- Holds the night-light board of a sealed camera in front of its main board and carries away 1.5 W.
- Datum: the mounting face, a metal plate on the camera's axis; z forwards.
- Fixing points: M2.5 screws 26.5 mm to each side. The room's radius is 30.4 mm.
- To be straddled: a main board 38 mm square, front face at z = 6.6, and a lens holder with a 14.4 mm barrel up to z = 19.6, with a 14 mm lens ahead of it.
- Night-light board: rear face at z = 20.9, 36 mm wide, from 22 mm below the axis to 21 mm above; four M2 screws on 28 mm across by 33 mm high. Its rear is bare metal, laid on heat paste.
- Keep clear: posts 9.2 mm wide on a 26.5 mm radius at 90°, 210° and 330°, from z = 10.5 forwards.
- -25 to 45 °C, dry. Quantity: 50,000 a year.

Heat has to travel about 21 mm back to the mounting face, past the main board. A hat of 5052-H32 sheet, 1.5 mm thick, does it in one piece, pierced, tapped and bent in a progressive die.

Two legs, each 14 mm wide, conduct in parallel: 0.021/(138 × 21e-6)/2 = 3.6 K/W, or about 5 K at 1.5 W, before the joints and the spread in the top. They stand 39.2 mm apart inside, which leaves 0.6 mm on each side of the main board. The bends have an inner radius of one sheet thickness.

The top is 34 mm wide and backs nearly the whole night-light board, so the heat paste has area to work on. Its edges stay clear of the three posts. A 16.5 mm hole passes the lens and its holder. The board's four M2 threads are cut in the sheet itself, which saves nuts. The feet reach 29.3 mm out, with 2.8 mm holes.

The model, in OpenSCAD:

```openscad
// Lamp bracket. A hat of sheet, tapped M2 for the LED board; z = 0 under its feet

$fn = 96;

REAR = 70.5;
SEAT = 55.5;
BOSS_R = 26.5;
LAMP_ANGLES = [0, 180];
PLATE_SEAT = 43.5;
CAP_INSIDE = 16.9;
LENS_D = 14;
HOOD_FLANGE = 2.9;
FOAM_GAP = 2;
PCB_T = 1.6;
PLATE_T = 1.5;
LED_SCREWS = [28, 33];
LAMP_W = 34;
LAMP_LOW = -21.5;
LAMP_HIGH = 20;
LEG_X = 19.6;
LEG_W = 14;
FOOT_X = 29.3;
BEND_R = 1.5;
CAP = REAR + SEAT;
HOOD = CAP + CAP_INSIDE - HOOD_FLANGE;
LED_BOARD = HOOD - FOAM_GAP - PCB_T;
PLATE = REAR + PLATE_SEAT;
LAMP_H = LED_BOARD - PLATE - PLATE_T;
eps = 0.01;

function ring_of(r, angles) = [for (a = angles) [r * cos(a), r * sin(a)]];

function corners(w, h) = [for (y = [-1, 1], x = [-1, 1]) [x * w / 2, y * h / 2]];

function arc(centre, r, from, to, steps = $fn / 4) =
    [for (i = [0 : steps])
        let (a = from + (to - from) * i / steps)
        centre + r * [cos(a), sin(a)]];

module outline() {
    // leg roots
    offset(r = -1) offset(delta = 1) {
        hull()
            for (side = [-1, 1]) {
                translate([side * (LAMP_W / 2 - 4), LAMP_LOW + 4]) circle(r = 4);
                translate([side * (LAMP_W / 2 - 3), LAMP_HIGH - 3]) circle(r = 3);
            }
        offset(r = 2) offset(delta = -2)
            square([2 * FOOT_X, LEG_W], center = true);
    }
}

// the flat outline with its holes, as high as the bracket
module flat_piece() {
    translate([0, 0, -eps])
        linear_extrude(LAMP_H + 2 * eps)
            difference() {
                outline();
                circle(d = LENS_D + 2.5);
                for (p = ring_of(BOSS_R, LAMP_ANGLES)) translate(p) circle(d = 2.8);
                for (p = corners(LED_SCREWS[0], LED_SCREWS[1])) translate(p) circle(d = 2);
            }
}

// the bent sheet, seen from below
outer_x = LEG_X + PLATE_T;
outer_r = BEND_R + PLATE_T;
top_bend = [LEG_X - BEND_R, LAMP_H - outer_r];
foot_bend = [outer_x + BEND_R, outer_r];

module half_profile() {
    polygon(concat(
        [[FOOT_X + 1, PLATE_T]],
        arc(foot_bend, BEND_R, 270, 180),
        arc(top_bend, outer_r, 0, 90),
        [[0, LAMP_H], [0, LAMP_H - PLATE_T]],
        arc(top_bend, BEND_R, 90, 0),
        arc(foot_bend, outer_r, 180, 270),
        [[FOOT_X + 1, 0]]
    ));
}

module bracket() {
    intersection() {
        rotate([90, 0, 0])
            linear_extrude(2 * LAMP_W, center = true)
                union() {
                    half_profile();
                    mirror([1, 0]) half_profile();
                }
        flat_piece();
    }
}

bracket();
```
